This shell closes a palm-sized indoor quadcopter from above: fuselage back and top halves of four propeller guards. Datum: floor, midway between the rotors; z up, nose toward -y; mm.

- Frame: seam at z 26.7, 24.5 at the bores; ahead of y -18 its fuselage sides, 29 apart outside, rise to z 29 and meet the nose hood. Guards 59 outside, 47 bore, at (±40.5, ±28.5), joined by webs.
- Screws, 1.4 x 4, rise from head seats at z 22.8. Sockets, floor z 23.55: 3.4 wide at (±53.8, ±51.5) and (±60.9, ±11.4); 3.05 at (±19.5, 0).
- Electronics reach z 37.
- Window 11 x 12.5 at y 16.8, underside z 37.5; display carrier's top z 36.5.
- Oval key, 6.4 x 2.6, at y 31.5.
- Nose hood: edge from (y -18, z 29) to (0, 39); tabs 3 wide at x ±4.5, top z 39, reaching y 3.
- Battery enters at the tail; its rib reaches z 27.8 at x 6.5.
- Lights at (±16.9, -41.1), top z 24.15, need holding down.
- 0.7 J drop on a guard; minimum mass; 200,000 a year.

A light skin has to take a 0.7 J knock at its rim, so it is injection moulded in impact polypropylene with 0.75 mm walls.

Ten bosses, 2.9 mm across, reach down into the frame's sockets. In the two 3.05 mm sockets they have 0.15 mm play and locate the shell. In the other eight they have 0.5 mm, which takes up differences in shrinkage over the 122 mm between the outer screws.

The guards' inner edges are bell mouths, so air enters the rotors smoothly. The wings sweep up to the fuselage's shoulders, and the back rises to z 40.6, clear of the electronics.

Around the window a 1 mm ledge fills the space between pane and display. The key gets 0.3 mm all round and a lead-in from below. Two pads lie 0.05 mm above the hood's tabs. At the tail a sloped lip guides the battery in, and a notch passes its rib. Two pins end 0.1 mm above the lights.

CAD program (CadQuery, mm):

```python
"""Upper shell. Ring tops, wings and the fuselage's back, in one PP moulding."""

import math
import cadquery as cq

ROTOR_X, ROTOR_Y = 40.5, 28.5
RING_R, RING_FOOT_R, BORE_R = 29.5, 27, 23.5
RING_TOP, SEAM_Z, BORE_SEAM_Z, RING_BOTTOM = 28, 26.8, 24.6, 22
BELL_ANGLE, BELL_R, RIM_R = 15, 4.3, 0.6
NOTCH_R, ROOT_R, ROOT_Y = 2.6, 5.5, 45
FAIRING_X, FAIRING_R, FAIRING_SWEEP, FAIRING_Y = 27, 20, 150, 4
LUG_CIRCLE = 26.6
LUG_ANGLES = (-60, 40)
LUG_DROP = 0.4
PP_WALL = 0.75
SEAM_GAP = 0.1
DRAFT = 0.6
HULL_X, CREASE_X, CREASE_R, CREASE_TAPER, FLANK_X, FLANK_DRAFT = 14.5, 11.7, 1.5, 0.014, 14.9, 1.5
HULL_ROWS = [
    ((-26, 11), (-24, 12.2), (-22, 15.2)),  # belly
    ((-38, 12.2), (-35, 14.8), (-33, 17.2)),
    ((-46, 17.5), (-43.2, 19.4), (-41, 21)),
    ((-49.2, 24), (-47.4, 24.4), (-44.8, 25)),
    ((-49.8, 29), (-48.4, 29), (-45.6, 29)),  # nose
    ((-48, 34), (-46.4, 33.4), (-43.8, 31.2)),
    ((-40, 38.8), (-39, 37.4), (-38, 32.4)),
    ((-25, 40.5), (-25, 39.1), (-25, 32.8)),
    ((-1, 40.6), (-1, 39.2), (-1, 31.8)),
    ((22, 39.1), (22, 37.3), (22, 30.4)),
    ((38, 37), (37, 34.4), (36, 29.8)),
    ((46.5, 33), (45, 31.2), (44, 28.8)),
    ((50, 26.8), (48.4, 26.8), (46.4, 26.4)),  # tail
    ((48.6, 19), (46.6, 19.6), (44.6, 20.6)),
    ((46.3, 12.7), (42.8, 14), (40, 16.6)),
    ((32, 11), (31, 12.2), (30, 15.2)),
]
PANEL_Y, PANEL_Z, CHEEK_Y = 0, 39, -18  # the nose panel's edge runs from the crease down to the cheek
TAB_X, TAB_W, TAB_L, TAB_Z = 4.5, 3, 3, 39
WINDOW_W, WINDOW_L, WINDOW_Y, WINDOW_Z, REBATE = 11, 12.5, 16.8, 37.5, 0.35
DISPLAY_Z = WINDOW_Z - 1
BUTTON_Y = 31.5
BUTTON_W = 6.4
BUTTON_L = 2.6
BUTTON_Z = 36.3
BUTTON_PLAY = 0.3  # round the key, which stands on the flight board's switch
SCREW_L = 4
PILOT_D = 1.1
HEAD_H = 1.2
SHELL_BOSS_D = 2.9
LUG_SEAT = RING_BOTTOM - LUG_DROP + HEAD_H
WEB_SCREW_X = 19.5
TILT_Z = 29
PACK_WALL = PP_WALL
BAY_X = 10.35
TAIL_Y = 50
KEY_RIB_X = 6.5
KEY_RIB_H = 1.2
LIGHT_X = 16.9
LIGHT_Y = -41.1
LIGHT_H = 1.4
LIGHT_Z = RING_BOTTOM + PP_WALL
SIDES = (1, -1)
ROTORS = [(x * ROTOR_X, y * ROTOR_Y) for x in SIDES for y in (-1, 1)]
LUGS = [(x * (ROTOR_X + LUG_CIRCLE * math.cos(a)), y * (ROTOR_Y - LUG_CIRCLE * math.sin(a))) for x in SIDES for y in SIDES for a in map(math.radians, LUG_ANGLES)]
WEB_SCREWS = [(side * WEB_SCREW_X, 0) for side in SIDES]
SHELL_SCREWS = LUGS + WEB_SCREWS


def slope(degrees):
    return math.tan(math.radians(degrees))


def facing(root, tip):
    """A workplane at height root that looks toward tip."""
    return cq.Workplane(cq.Plane((0, 0, root), (1, 0, 0), (0, 0, tip - root)))


def pin(d, root, tip, draft=DRAFT):
    """A round boss or core pin along z, d across at its tip."""
    length = abs(tip - root)
    cone = cq.Solid.makeCone(d / 2 + length * slope(draft), d / 2, length, cq.Vector(0, 0, root), cq.Vector(0, 0, tip - root))
    return cq.Workplane(obj=cone)


def pad(xs, ys, root, tip, radius=0.0, draft=DRAFT):
    """A rib, pad or pocket along z that spans xs and ys at its tip."""
    grow = abs(tip - root) * slope(draft)
    outline = cq.Sketch().rect(abs(xs[1] - xs[0]) + 2 * grow, abs(ys[1] - ys[0]) + 2 * grow)
    if radius:
        outline = outline.vertices().fillet(radius + grow)
    solid = facing(root, tip).placeSketch(outline).extrude(abs(tip - root), taper=draft)
    return solid.translate((sum(xs) / 2, sum(ys) / 2, 0))


def block(xs, ys, zs):
    """A plain box between two values of x, y and z."""
    size = [b - a for a, b in (xs, ys, zs)]
    return cq.Workplane().box(*size, centered=False).translate((xs[0], ys[0], zs[0]))


def about(middle, size):
    return middle - size / 2, middle + size / 2


def both(shape):
    """A feature of the left side, and its twin on the right."""
    return shape.mirror("YZ", union=True)


def placed(shape, points):
    """Copies of a shape at the points (x, y)."""
    copies = [shape.val().moved(cq.Location((x, y, 0))) for x, y in points]
    return cq.Workplane(obj=cq.Compound.makeCompound(copies))


def turned(points):
    """A solid of revolution about z through the points (radius, z)."""
    return cq.Workplane("XZ").polyline(points).close().revolve(360, (0, 0, 0), (0, 1, 0))


def prism(points, xs):
    """A side outline (y, z) drawn along x."""
    return cq.Workplane("YZ", origin=(xs[0], 0, 0)).polyline(points).close().extrude(xs[1] - xs[0])


def hull_section(column, x, taper, inset):
    """One closed side profile of the fuselage, moved inward by inset."""
    run = [0.0]
    for a, b in zip(HULL_ROWS, HULL_ROWS[1:]):
        run.append(run[-1] + math.dist(a[1], b[1]))
    spots = [cq.Vector(0, *row[column]) for row in HULL_ROWS]
    outer = cq.Edge.makeSpline(spots, tangents=[cq.Vector(0, -1, 0)] * 2, parameters=run, scale=False)
    spots = [p + outer.tangentAt(t, mode="parameter").cross(cq.Vector(inset, 0, 0)) for p, t in zip(spots, run)]
    spots = [p + cq.Vector(x - taper * p.y, 0, 0) for p in spots]
    skin = cq.Edge.makeSpline(spots, tangents=[cq.Vector(taper, -1, 0)] * 2, parameters=run, scale=False)
    return cq.Wire.assembleEdges([skin, cq.Edge.makeLine(spots[-1], spots[0])])


def hull(wall=0.0):
    """The fuselage's skin, or the room that lies wall inside it: a crowned middle, chamfered shoulders, drafted flanks."""
    spine = hull_section(0, 0, 0, wall)
    creases = [hull_section(1, side * (CREASE_X - 0.7 * wall), side * CREASE_TAPER, wall) for side in SIDES]
    flanks = [hull_section(2, side * (FLANK_X - 0.7 * wall), 0, wall) for side in SIDES]
    half, lean = HULL_X - wall, 20 * slope(FLANK_DRAFT)
    flank = [(half - lean, SEAM_Z - 20), (half, SEAM_Z), (half - lean, SEAM_Z + 20)]
    body = cq.Workplane(obj=cq.Solid.makeLoft([creases[0], spine, creases[1]]))
    for pair in zip(creases, flanks):
        body = body.union(cq.Workplane(obj=cq.Solid.makeLoft(list(pair), True)))
    if not wall:
        body = body.edges().filter(lambda e: abs(abs(e.Center().x) - CREASE_X) < 1).fillet(CREASE_R)
    outline = flank + [(-x, z) for x, z in flank[::-1]]
    return body.intersect(cq.Workplane("XZ").polyline(outline).close().extrude(60, both=True))


def wing_plan(inset=0.0, z=0.0):
    """The two left rings and the web between them, seen from above: blended into the fuselage, with a round notch at the side."""
    centre, radius, root_y = cq.Vector(ROTOR_X, ROTOR_Y), RING_R - inset, ROOT_Y - inset
    root = cq.Vector(ROTOR_X - math.sqrt((RING_R + ROOT_R) ** 2 - (ROOT_Y + ROOT_R - ROTOR_Y) ** 2), ROOT_Y + ROOT_R)
    notch = cq.Vector(ROTOR_X + math.sqrt((RING_R + NOTCH_R) ** 2 - ROTOR_Y**2), 0)
    at_root, at_notch = (centre + (blend - centre).normalized() * radius for blend in (root, notch))
    bend = root + ((centre - root).normalized() + cq.Vector(0, -1)).normalized() * (ROOT_R + inset)
    return (
        cq.Workplane("XY", origin=(0, 0, z))
        .moveTo(0, root_y)
        .lineTo(root.x, root_y)
        .threePointArc((bend.x, bend.y), (at_root.x, at_root.y))
        .threePointArc((ROTOR_X + radius, ROTOR_Y), (at_notch.x, at_notch.y))
        .threePointArc((notch.x - NOTCH_R - inset, 0), (at_notch.x, -at_notch.y))
        .threePointArc((ROTOR_X + radius, -ROTOR_Y), (at_root.x, -at_root.y))
        .threePointArc((bend.x, -bend.y), (root.x, -root_y))
        .lineTo(0, -root_y)
        .close()
    )


def wing_top(wall=0.0):
    """The left wing's upper skin, or the room under it: a plate that sweeps up to the shoulder, with two bell mouths."""
    top, radius, inner_x = RING_TOP - wall, FAIRING_R + wall, 10
    rise = radius - math.sqrt(radius**2 - (FAIRING_X - inner_x) ** 2)
    middle = math.asin((FAIRING_X - inner_x) / radius) / 2
    throat = BORE_R + wall / math.cos(math.radians(BELL_ANGLE))
    bell = cq.Solid.makeCone(throat - 5 * slope(BELL_ANGLE), throat + 15 * slope(BELL_ANGLE), 20, cq.Vector(0, 0, BORE_SEAM_Z - 5))
    wing = (
        cq.Workplane("XZ", origin=(0, FAIRING_Y, 0))
        .moveTo(FAIRING_X, top)
        .lineTo(90, top)
        .lineTo(90, 20)
        .lineTo(inner_x, 20)
        .lineTo(inner_x, top + rise)
        .threePointArc((FAIRING_X - radius * math.sin(middle), top + radius * (1 - math.cos(middle))), (FAIRING_X, top))
        .close()
        .revolve(360, (FAIRING_X - FAIRING_SWEEP, 0, 0), (FAIRING_X - FAIRING_SWEEP, 1, 0))
        .intersect(block((inner_x + 1, 80), (-70, 70), (0, 60)))
        .cut(placed(cq.Workplane(obj=bell), ROTORS[:2]))
    )
    wing = wing.faces("%CONE").edges().filter(lambda e: e.BoundingBox().zmin > top - 0.01).fillet(BELL_R - wall)
    if wall:
        return wing.intersect(wing_plan(wall).extrude(60))
    feet = cq.Workplane("XY", origin=(0, 0, BORE_SEAM_Z)).pushPoints(ROTORS[:2]).circle(RING_FOOT_R).extrude(SEAM_Z - BORE_SEAM_Z)
    wing = wing.intersect(wing_plan(z=SEAM_Z).extrude(30).union(feet))
    wing = wing.intersect(block((HULL_X - 0.7, 80), (-70, 70), (0, 60)))
    return wing.faces("%CYLINDER").edges().filter(lambda e: e.BoundingBox().zmin > top - 0.01).fillet(RIM_R)


def nose_zone(gap):
    """The opening for the nose panel in the upper shell."""
    lean = (50 - PANEL_Z) * slope(3)
    edge = [(CHEEK_Y + gap, TILT_Z - gap), (PANEL_Y + gap, PANEL_Z - gap), (PANEL_Y + gap + lean, 50), (-60, 50)]
    foot = [(-60, 20), (CHEEK_Y + gap - 0.5, 20)]
    return prism(edge + foot, about(0, 2 * (HULL_X + SEAM_GAP / 2)))


def upper_skin():
    return hull().intersect(block((-70, 70), (-70, 70), (SEAM_Z, 60))).union(both(wing_top()))


def upper_room(wall=PP_WALL):
    return hull(wall).union(both(wing_top(wall)))


def button_slot(grow, root, tip, draft=DRAFT):
    """The button's outline at height root, drawn toward tip and narrowing by the draft."""
    outline = facing(root, tip).slot2D(BUTTON_W + 2 * grow, BUTTON_L + 2 * grow)
    return outline.extrude(abs(tip - root), taper=draft).translate((0, BUTTON_Y, 0))


def window_recess(gap=0.0):
    return pad(about(0, WINDOW_W + 2 * gap), about(WINDOW_Y, WINDOW_L + 2 * gap), 43, WINDOW_Z, 0.6 + gap, 1)


def battery_lead_in():
    """The slope under the tail's lip that guides the pack in, and the notch that takes its rib only one way up."""
    way = prism([(TAIL_Y - 4, SEAM_Z - 1), (TAIL_Y + 1, SEAM_Z - 1), (TAIL_Y + 1, SEAM_Z + 1.3)], about(0, 2 * BAY_X))
    return way.union(pad(about(KEY_RIB_X, PACK_WALL + 0.8), (TAIL_Y - 4, TAIL_Y + 1), SEAM_Z - 1, SEAM_Z + KEY_RIB_H + 0.3, draft=3))


def shell_boss(root):
    """A screw boss of the upper shell, with a lead-in."""
    return pin(SHELL_BOSS_D, root, LUG_SEAT + PP_WALL).faces("<Z").edges().chamfer(0.25)


def light_keepers(root):
    """Two pins of the upper shell that stand over the lights."""
    return both(pin(1.2, root, LIGHT_Z + LIGHT_H + 0.1).translate((LIGHT_X + 1, LIGHT_Y, 0)))


room = (
    upper_room()
    # display frame, button guide and pads for the nose panel's tabs
    .cut(pad(about(0, WINDOW_W + 2), about(WINDOW_Y, WINDOW_L + 2), 42, DISPLAY_Z, 1))
    .cut(button_slot(BUTTON_PLAY + 1, 41, BUTTON_Z))
    .cut(both(pad(about(TAB_X, TAB_W), (PANEL_Y - 1, PANEL_Y + TAB_L + 0.5), 42, TAB_Z + 0.05)))
    .cut(placed(shell_boss(32), SHELL_SCREWS))
    .cut(light_keepers(32))
)

tip, r = LUG_SEAT + SCREW_L, PILOT_D / 2
pilot = turned([(0, LUG_SEAT), (r + 0.02, LUG_SEAT), (r - 0.03, tip), (0.2, tip + 0.5), (0, tip + 0.5)])
shell = (
    upper_skin()
    .union(placed(shell_boss(SEAM_Z + 0.1), SHELL_SCREWS))
    .union(light_keepers(SEAM_Z + 0.1))
    .cut(room)
    .cut(placed(pin(2 * BORE_R + 0.2, SEAM_Z, BORE_SEAM_Z - 1), ROTORS))  # a land at the bell mouths' lower edges
    .cut(nose_zone(SEAM_GAP))
    .cut(window_recess(0.05))
    .cut(window_recess(REBATE).cut(hull().translate((0, 0, -REBATE))))
    .cut(battery_lead_in())
    .cut(block(about(0, WINDOW_W - 1.6), about(WINDOW_Y, WINDOW_L - 1.6), (30, 40)))
    .cut(button_slot(BUTTON_PLAY, 30, 42, 0))
    .cut(button_slot(BUTTON_PLAY + 0.5, BUTTON_Z - 0.1, BUTTON_Z + 0.9, 35))  # lead-in for the key
    .cut(placed(pilot, LUGS))
    .cut(placed(pin(PILOT_D - 0.05, LUG_SEAT, RING_TOP + 0.2), WEB_SCREWS))
)

result = shell
```
